- The ground rail on one side of a spraying drone; two rails, 600 mm apart, carry 27.6 kg.
- Datum: the rail's middle.
- Two leg fittings at ±80 mm, each 24 mm long with a 20.1 mm bore; an M3 screw from below locks each to the rail.
- Foam sleeves, made to suit the rail, cover it from ±110 mm outward and close its ends.
- The machine should stand about as firmly fore and aft as it does sideways.
- Room: 900 mm long for transport.
- Worst landing: 270 N upward at one end, twice that end's share of the weight when the machine comes down on its nose.
- Mud, wash water and pesticide.
- 1,000 a year.

To stand as firmly lengthways as on its 600 mm track, the rail needs ends nearly 300 mm from the middle. I make it 544 mm long, and the foam adds a little at each end.

The fittings' bores call for 20 mm tube. On a nose-down landing it bends most at the nearer fitting: 270 N x 192 mm = 52 N m. The lock screw's hole is there too, on the stretched side, and takes the section modulus of a 1 mm wall from 270 to about 225 mm³. That would give 230 MPa, and tube of aluminium 6061-T6 may yield from 240 MPa: only 4% in hand, too little for a landing gear. The wall is therefore 1.5 mm, which leaves about 311 mm³ beside the hole and brings the stress down to about 167 MPa, with 44% in hand, for 40 g more a rail. The extra goes inward, so the fittings and sleeves stay as they are.

So it is sawn tube with two 3.4 mm holes, 160 mm apart, each through one wall only, which leaves the upper side whole. Anodising keeps off the spray. Bent-up ends would ride over stubble better, but with both ends bent the rail couldn't slide through the fittings.

CAD program (build123d, mm):

```python
"""Skid. z runs along it from one end, so the rail's middle is at z = SKID_L / 2; +y is its underside, where the lock screws enter."""

from build123d import *

CLEAR = {3: 3.4, 4: 4.5}  # clearance holes of M3 and M4
LEG_D = 20
SKID_WALL = 1.5  # 1 mm would come within 4% of yield at the lock screws' holes
LEG_Y = 80
SKID_L = 544


def cross_hole(diameter, length, align=Align.CENTER):
    """A hole along y."""
    with BuildPart() as hole:
        Cylinder(diameter / 2, length, rotation=(-90, 0, 0), align=(Align.CENTER, Align.CENTER, align))
    return hole.part


def tube(diameter, wall, length):
    with BuildPart() as stock:
        with BuildSketch():
            Circle(diameter / 2)
            Circle(diameter / 2 - wall, mode=Mode.SUBTRACT)
        extrude(amount=length)
    return stock.part


with BuildPart() as skid:
    add(tube(LEG_D, SKID_WALL, SKID_L))
    with Locations(*((0, 0, SKID_L / 2 + end * LEG_Y) for end in (-1, 1))):
        add(cross_hole(CLEAR[3], LEG_D, Align.MIN), mode=Mode.SUBTRACT)

result = skid.part
```
